A picking tool has to fit a robot's standard wrist. This piece goes between the two and puts the tool back in the same place each time.

- Wrist side: ISO 9409-1-31.5-4-M5. It has a 20 mm bore, 6 mm deep, four M5 threads on a 31.5 mm circle, and a 5 mm pin hole on the same circle, 45° from two of them.
- Tool side: a 5 mm aluminium plate, 50 mm wide, with a central 16 mm hole and the same pattern of screws and pin.
- One set of M5 × 20 screws holds everything.
- Peak torque about the axis: 15 N m.
- Dust and grape juice.
- Three a year.

Both neighbours are centred on one axis, so this is a turned disc, 50 mm across like the plate. A 19.9 mm pilot, 5 mm long, enters the wrist. On the other side a 15.85 mm boss, 4 mm high, centres the tool's plate and ends below its surface.

One 5 mm dowel stops rotation. At 15.75 mm from the axis, 15 N m puts 950 N on it, or 49 MPa in shear. It is pressed into a 4.98 mm hole and stands out on both sides. Pilot and boss are left slightly loose, so that they don't fight the dowel.

The disc is 10 mm thick. That grips the dowel over two diameters, and leaves 5 mm of the screws for the wrist's threads. 6061-T6 is light at the end of an arm and resists juice. The holes are drilled in a jig. The dowel's is drilled 4.8 mm and then reamed to 4.98 mm, because a drill alone cuts too wide to grip it.

The part in FreeCAD (millimetres):

```python
"""Tool adapter. A pilot for the flange, and a boss that centres the bracket."""

import math
import FreeCAD as App
import Part
from FreeCAD import Vector


def ring_of(pcd, count, start=0):
    return [(pcd / 2 * math.cos(a), pcd / 2 * math.sin(a)) for a in (math.radians(start + 360 * k / count) for k in range(count))]


CLEAR = {3: 3.4, 4: 4.5, 5: 5.5, 6: 6.6, 8: 9, 10: 11}
PIN_GRIP = 0.02
FLANGE_PCD = 31.5
FLANGE_BORE = 20
FLANGE_DEPTH = 6
FLANGE_PIN = 5
ADAPTER_PILOT_PLAY, ADAPTER_BOSS_PLAY = 0.1, 0.15  # d9 and c11: each leaves room for the dowel beside it
ADAPTER_D = 50
ADAPTER_T = 10
ADAPTER_BOSS = 16
TOOL_T = 5


def rod(d, z0, z1, spots):
    return [Part.makeCylinder(d / 2, abs(z1 - z0), Vector(x, y, min(z0, z1))) for x, y in spots]


def section(points):
    """Half a turned piece, as radius and height."""
    return Part.Face(Part.makePolygon([Vector(x, 0, z) for x, z in [*points, points[0]]]))


r, pilot, boss, top = ADAPTER_D / 2, (FLANGE_BORE - ADAPTER_PILOT_PLAY) / 2, (ADAPTER_BOSS - ADAPTER_BOSS_PLAY) / 2, ADAPTER_T + TOOL_T - 1
adapter = section([(0, 1 - FLANGE_DEPTH), (pilot - 0.5, 1 - FLANGE_DEPTH), (pilot, 1.5 - FLANGE_DEPTH), (pilot, 0), (r - 0.5, 0), (r, 0.5), (r, ADAPTER_T - 0.5), (r - 0.5, ADAPTER_T),
                   (boss, ADAPTER_T), (boss, top - 0.5), (boss - 0.5, top), (0, top)]).revolve(Vector(0, 0, 0), Vector(0, 0, 1), 360)
adapter = adapter.cut(rod(CLEAR[5], 0, ADAPTER_T, ring_of(FLANGE_PCD, 4, 45)))
adapter = adapter.cut(rod(FLANGE_PIN - PIN_GRIP, 0, ADAPTER_T, [(FLANGE_PCD / 2, 0)]))

result = adapter
Part.show(result)
```
